This part closes a heater's 120 V terminal box to IP20 and comes off only with a tool; from the box's back (z = 0), lower edge (y = 0) and middle (x = 0), it fits over a tray 62.1 mm wide and 15.3 mm high with 0.8 mm barbs at y = 14.5, z = 4.2, and meets a hot casting at y = 32.3, where the tray's ears fill 7.3 x 9.8 mm of each side. Five 6.4 mm screw turrets at 10 mm pitch, centred on x = −5, y = 8, rise to z = 17, with wires entering below them at z = 5.4. It must press fan leads 1.5 to 1.8 mm thick onto the floor (z = 1.5) at x = 25, y = 17, between two ribs of the tray's base 1 mm high at y = 12.5 and 21.5, keep down a splice whose top is at z = 6.1 near x = 18.5, y = 28.3, and carry a 50 x 9 x 0.1 mm label; its edge reaches about 119 °C, and 20,000 are needed a year.

A thin shell with snaps and inner fingers is an injection moulding. PC V0 is tough enough for its sides to spring over the barbs. At 119 °C it has almost no margin left, so the edge temperature must be measured.

The shell is 65.5 x 32.3 x 17 mm with 1.5 mm walls. Its sides spread about 0.6 mm each, then the barbs drop into 10 x 1.8 mm slots.

Holes of 6.8 mm give the turrets 0.2 mm all round. The turrets end flush and fill them, so no finger reaches in. The wire entries are 4.2 mm.

A blade 7 mm wide ends 1.4 mm above the floor and so squeezes the fan leads by 0.1 to 0.4 mm. A cross rib braces it, and its end is rounded to spare the insulation. A second finger stops 0.4 mm above the splice, which holds it in without pressing.

The label lies in a recess 0.2 mm deep, which protects its edges.

The model, in CadQuery:

```python
"""Box cover."""

import cadquery as cq

SIZE = 119
HEIGHT = 151
BOX_SCREW_X = 26
SEAT_DEPTH = 0.3
BOX_W, BOX_H, BOX_D, BOX_BACK = 65.5, HEIGHT - SIZE + SEAT_DEPTH, 17, 7.5
WALL, DRAFT, PLAY, BOX_R, BOX_EDGE_R = 1.5, 0.5, 0.2, 2, 0.6
EAR_L, EAR_H, EAR_R = 7.5, 10, 2
SNAP_Y, SNAP_Z, SNAP_L, SNAP_H = 14.5, 4.2, 10, 1.8
INNER_R = 0.8
DRIVER_HOLE = 6.5
WIRE_EDGE_R = 0.4
ENTRY_D, STOP_RIB = 4.2, 1.4
SPLICE_Y = 28.3
CRADLE_X = 18.5
FINGER_W = 4
FAN_LEAD_X = 25.2
FAN_LEAD_T = 2.6
GRIP_Y = 17
GRIP_W = 7
GRIP_H = 1
GRIP_GAP = 1.4
LABEL_Y = 21.2
RECESS_W, RECESS_H, RECESS_DEPTH = 52, 10.5, 0.2
POLES, POLE_PITCH, ROW_PITCH = 5, 10, 8
STRIP_X, STRIP_Y = -5, 12
POLE_L = 17
POLE_H = 9.8
TURRET_HOLE = 6.8
INSERT_W = 5.5
INSERT_H = 7.5
WIRE_Z = (POLE_H - INSERT_H + INSERT_W) / 2
SPLICE_D = 4.6


def cover_outside():
    """The cover as a solid block, with the recess for the label."""
    outline = cq.Sketch().rect(BOX_W, BOX_H).vertices("<Y").fillet(BOX_R)
    recess = cq.Workplane("XY", origin=(0, LABEL_Y, BOX_D - RECESS_DEPTH)).box(
        RECESS_W, RECESS_H, 1, centered=(True, True, False)
    )
    return (
        cq.Workplane("XY", origin=(0, BOX_H / 2, 0))
        .placeSketch(outline)
        .extrude(BOX_D, taper=DRAFT)
        .faces(">Z")
        .edges("not >Y")
        .fillet(BOX_EDGE_R)
        .cut(recess)
    )


def cover_room():
    """The hollow of the cover, open at the back and the top."""
    outline = cq.Sketch().rect(BOX_W - 2 * WALL, BOX_H).vertices().fillet(INNER_R)
    return (
        cq.Workplane("XY", origin=(0, WALL + BOX_H / 2, 0))
        .placeSketch(outline)
        .extrude(BOX_D - WALL, taper=DRAFT)
        .faces(">Z")
        .edges()
        .fillet(INNER_R / 2)
    )


def ear(width, play):
    """An end of the base's flange or, without play, its notch in the cover."""
    return (
        cq.Workplane("XY", origin=(0, BOX_H - EAR_L + play + (EAR_L + 1) / 2, 0))
        .rect(width, EAR_L + 1)
        .extrude(EAR_H - play, taper=DRAFT)
        .faces(">Z")
        .edges("<Y")
        .fillet(EAR_R - play)
    )


def wire_entries(driver=False):
    """The ways for the installer's wires and, in the base, for the driver of the box screws."""
    length = STRIP_Y - POLE_L / 2
    entries = (
        cq.Workplane("XZ", origin=(STRIP_X, 0, WALL + WIRE_Z))
        .rarray(POLE_PITCH, 1, POLES, 1)
        .circle(ENTRY_D / 2)
        .extrude(length, both=True)
    )
    if driver:
        entries = entries.union(
            cq.Workplane("XZ", origin=(0, 0, BOX_BACK))
            .rarray(2 * BOX_SCREW_X, 1, 2, 1)
            .circle(DRIVER_HOLE / 2)
            .extrude(length, both=True)
        )
    return entries


def rib(x, y, width, height, length):
    """A drafted rib with rounded corners, from the inside of the cover's front towards the base."""
    outline = cq.Sketch().rect(width, height).vertices().fillet(0.5)
    front = cq.Plane(origin=(x, y, BOX_D - WALL), xDir=(1, 0, 0), normal=(0, 0, -1))
    return cq.Workplane(front).placeSketch(outline).extrude(length, taper=DRAFT)


outside, room, notches, entries = cover_outside(), cover_room(), ear(BOX_W + 2, 0), wire_entries()
cover = outside.cut(room).cut(notches).cut(entries)

# Snap slots and turret holes
cover = cover.cut(
    cq.Workplane("XY", origin=(0, SNAP_Y, SNAP_Z)).box(
        BOX_W + 2, SNAP_L, SNAP_H, centered=(True, True, False)
    )
)
cover = cover.cut(
    cq.Workplane("XY", origin=(STRIP_X, STRIP_Y - ROW_PITCH / 2, BOX_D))
    .rarray(POLE_PITCH, 1, POLES, 1)
    .circle(TURRET_HOLE / 2)
    .extrude(-2 * WALL)
)

# A braced blade presses the fan's leads down between two ribs of the base
for size, short in (((GRIP_W, STOP_RIB), GRIP_GAP), ((STOP_RIB, GRIP_W), GRIP_H + FAN_LEAD_T)):
    cover = cover.union(rib(FAN_LEAD_X, GRIP_Y, *size, BOX_D - 2 * WALL - short))
cover = (
    cover.faces(cq.selectors.NearestToPointSelector((FAN_LEAD_X, GRIP_Y, WALL)))
    .edges()
    .fillet(WIRE_EDGE_R)
)

# A finger keeps the splice in its cradle
cover = cover.union(
    rib(CRADLE_X, SPLICE_Y, STOP_RIB, FINGER_W, BOX_D - 2 * WALL - SPLICE_D - 2 * PLAY)
)

result = cover
```
